Design the front wall of a wafer prealigner, 200 a year for clean, dry rooms: it carries two plugs and the vacuum inlet and earths through its joints. With x from the middle and z from the floor, in mm, it stands in a recess of the 6.5 thick base, 226.4 wide and 6 deep, and meets M2.5 threads at x 0 and ±101 in base (z 3.25) and deck (z 96); end covers 0.8 thick lie flush from x ±113.2 outward, with M3 screws at x ±119.5, z 18 and 125, and a top cover rests at z 137.2 under M3 screws at x 0 and ±101. From behind come a nine-pin D-sub at x 31.5 and a 3W3 at x 76, both to IEC 60807-3 at z 43.5, with posts 24.99 and 33.32 apart and shells 5.9 deep; the inlet's M8 x 1 stud sits at x 31.5, z 70.

The wall has to hold threads in its edge and still let short plugs reach through. I mill it from 6061-T6, 6 mm thick to fill the recess, which leaves 1.5 mm on either side of the M3 threads in the top edge. Nickel plating conducts, so the joints earth it.

Behind the full 6 mm, the 5.9 mm shells would end below the face. Pockets from the rear leave a 1.5 mm web, and the shells stand 4.4 mm proud. Separate 3.1 mm post holes would leave only 0.6 mm beside each cut-out, so a slot joins them.

Above the base the panel widens from 226 to 248 mm, which gives the end covers' screws their metal. Rebates 0.8 mm deep bring those covers flush. Reliefs of 2.5 mm radius make room for the base's square corners. The six M2.5 heads are sunk 2.5 mm, their full height.

The model, in CadQuery:

```python
"""Front panel."""

import cadquery as cq

SIDES = (-1, 1)
PITCH = {2: 0.4, 2.5: 0.45, 3: 0.5, 4: 0.7, 5: 0.8, 8: 1}  # M8 is fine
CLEAR = {2: 2.2, 2.5: 2.7, 3: 3.4, 4: 4.5}
COUNTERBORE = {2.5: 5, 3: 6}
MILL_R = 3.5
HEIGHT = 138
SHEET = 0.8
WALL_TOP = HEIGHT - SHEET
BASE_T = 6.5
PANEL_T, PANEL_FACE = 6, 226
PANEL_L = 248  # runs on behind the end covers
PANEL_SCREW_X = (-101, 0, 101)
DECK_MID = 96
RELIEF_R = 2.5
PANEL_SCREW_Z, PANEL_SINK = (BASE_T / 2, DECK_MID), 2.5
END_SCREW_X, END_SCREW_Z = 119.5, (18, 125)
COM_X, POWER_X, PLUG_Z, INLET_Z = 31.5, 76, 43.5, 70
COM_POSTS, POWER_POSTS = 24.99, 33.32  # IEC 60807-3, shells E and A
PLUGS = ((COM_X, COM_POSTS), (POWER_X, POWER_POSTS))
PLUG_EAR = 2.9
PLUG_FLANGE_H = 12.5
CUTOUT_LESS, CUTOUT_H, CUTOUT_R, POST_HOLE = 4.3, 11.4, 2.5, 3.1
PLUG_WEB, PLUG_ROOM = 1.5, 3
INLET_THREAD = 8


def tapped(d, depth):
    """The space of a tapped hole that goes down from the origin."""
    core = d - PITCH[d]
    core_depth = depth + 3 * PITCH[d]
    return (
        cq.Workplane("XZ")
        .polyline([
            (0, 0),
            (d / 2, 0),
            (d / 2, -depth),
            (core / 2, -depth),
            (core / 2, -core_depth),
            (0, -core_depth - 0.3 * core),
        ])
        .close()
        .revolve(360, (0, 0, 0), (0, 1, 0))
    )


def rounded_block(x, y, width, height, r):
    """A block with rounded corners, from y toward the rear, at a plug's place."""
    return (
        cq.Workplane("XZ", origin=(x, y, PLUG_Z))
        .rect(width, height)
        .extrude(-PANEL_T)
        .edges("|Y")
        .fillet(r)
    )


def panel_blank():
    """The outer face lies on y = 0 and looks toward -y."""
    panel = (
        cq.Workplane("XZ")
        .rect(PANEL_L, WALL_TOP, centered=(True, False))
        .extrude(-PANEL_T)
        .pushPoints([(s * PANEL_L / 2, 0) for s in SIDES])
        .rect(PANEL_L - PANEL_FACE, 2 * BASE_T)
        .cutBlind(-PANEL_T)
        # corner reliefs
        .pushPoints([(s * (PANEL_FACE / 2 + RELIEF_R), BASE_T) for s in SIDES])
        .circle(RELIEF_R)
        .cutBlind(-PANEL_T)
        # rebates for the end covers
        .pushPoints([(s * PANEL_L / 2, WALL_TOP / 2) for s in SIDES])
        .rect(PANEL_L - PANEL_FACE, WALL_TOP)
        .cutBlind(-SHEET)
        .pushPoints([(x, z) for x in PANEL_SCREW_X for z in PANEL_SCREW_Z])
        .cboreHole(CLEAR[2.5], COUNTERBORE[2.5], PANEL_SINK)
        .pushPoints([(s * END_SCREW_X, z) for s in SIDES for z in END_SCREW_Z])
        .hole(3)
    )
    for x in PANEL_SCREW_X:
        panel = panel.cut(tapped(3, 6.5).translate((x, PANEL_T / 2, WALL_TOP)))
    return panel


panel = panel_blank()
for x, posts in PLUGS:
    # pockets for the plugs' flanges
    panel = panel.cut(
        rounded_block(x, PLUG_WEB, posts + 2 * PLUG_EAR + PLUG_ROOM, PLUG_FLANGE_H + PLUG_ROOM, MILL_R)
    )
    # IEC 60807-3 cut-outs, rear mounting
    panel = (
        panel.cut(rounded_block(x, 0, posts - CUTOUT_LESS, CUTOUT_H, CUTOUT_R))
        .pushPoints([(x, PLUG_Z)])
        .slot2D(posts + POST_HOLE, POST_HOLE)
        .cutBlind(-PANEL_T)
    )
panel = panel.pushPoints([(COM_X, INLET_Z)]).hole(INLET_THREAD)

result = panel
```
